- Drives the rotating seed gate of a drone's spreader from a servo.
- Gate: acetal ring gear, 96 teeth, module 1, 20° pressure angle, 3 mm thick, teeth thinned by 0.12 mm. Centre distance 64 mm.
- The gate turns 90° while the servo turns 270°.
- Datum: the servo horn's flat face, level with the gate's underside. The horn is 20 mm across, with four M3 threads on a 14 mm circle and a 5.9 mm boss standing 2 mm proud.
- A fixed plate lies 3.3 mm above the horn's face.
- Peak torque at the gate: 1.8 N m.
- Dust, damp and splashes reach the teeth; no grease, which would hold dust.
- Yearly need: 50.

Ratio and centre distance give 32 teeth of module 1. The thickness is 3 mm, which covers the gate's full face and leaves 0.3 mm under the fixed plate. Nothing may stand above it, so the four M3 screws are countersunk, and a 6 mm hole centres the pinion on the horn's boss.

At 1.8 N m the tooth force is 1.8 / 0.048 = 38 N, or about 35 MPa at the root. Plastic could bear that, but the countersinks leave little under the screw heads, and steel on acetal runs dry. I choose 303 stainless because it resists damp and cuts cleanly. The blank is turned and the teeth are hobbed. They are thinned by 0.12 mm, so the pair has about 0.24 mm of play for dust and swelling.

The part in build123d (millimetres):

```python
"""Gate pinion."""

import math
from build123d import *

def sin(degrees):
    return math.sin(math.radians(degrees))


def cos(degrees):
    return math.cos(math.radians(degrees))


def polar(r, bearing):
    return r * cos(bearing), r * sin(bearing)


CLEAR = {3: 3.4, 4: 4.5, 5: 5.5, 6: 6.6, 8: 9}
SINK = {3: 6.8, 4: 9}  # countersinks for ISO 10642
MODULE = 1
PINION_TEETH = 32
BACKLASH = 0.12
PINION_T = 3
HORN_SCREWS = [polar(7, 90 * k) for k in range(4)]
DRIVE_D = 6


def gear_outline(teeth):
    """Involute spur teeth, 20 degrees, one tooth on +x."""
    pitch = MODULE * teeth / 2
    base, root, tip = pitch * cos(20), pitch - 1.25 * MODULE, pitch + MODULE

    def unwound(r):
        angle = math.acos(min(base / r, 1))
        return math.degrees(math.tan(angle) - angle)

    half = 90 / teeth - math.degrees(BACKLASH / 2 / pitch) + unwound(pitch)
    flank = [(r, half - unwound(r)) for r in (root, pitch - 0.1 * MODULE, tip)]
    rising, falling = [polar(r, -a) for r, a in flank], [polar(r, a) for r, a in flank[::-1]]
    with BuildLine() as tooth:
        ThreePointArc(*rising)
        Line(rising[-1], falling[0])
        ThreePointArc(*falling)
        Line(falling[-1], polar(root, 360 / teeth - flank[0][1]))
    return Face(Wire([edge.rotate(Axis.Z, 360 * k / teeth) for k in range(teeth) for edge in tooth.edges()]))


with BuildPart() as pinion:
    with BuildSketch():
        add(gear_outline(PINION_TEETH))
        Circle(DRIVE_D / 2, mode=Mode.SUBTRACT)
    extrude(amount=PINION_T)
    with Locations(*((x, y, PINION_T) for x, y in HORN_SCREWS)):
        CounterSinkHole(CLEAR[3] / 2, SINK[3] / 2, PINION_T, 90)

result = pinion.part
```
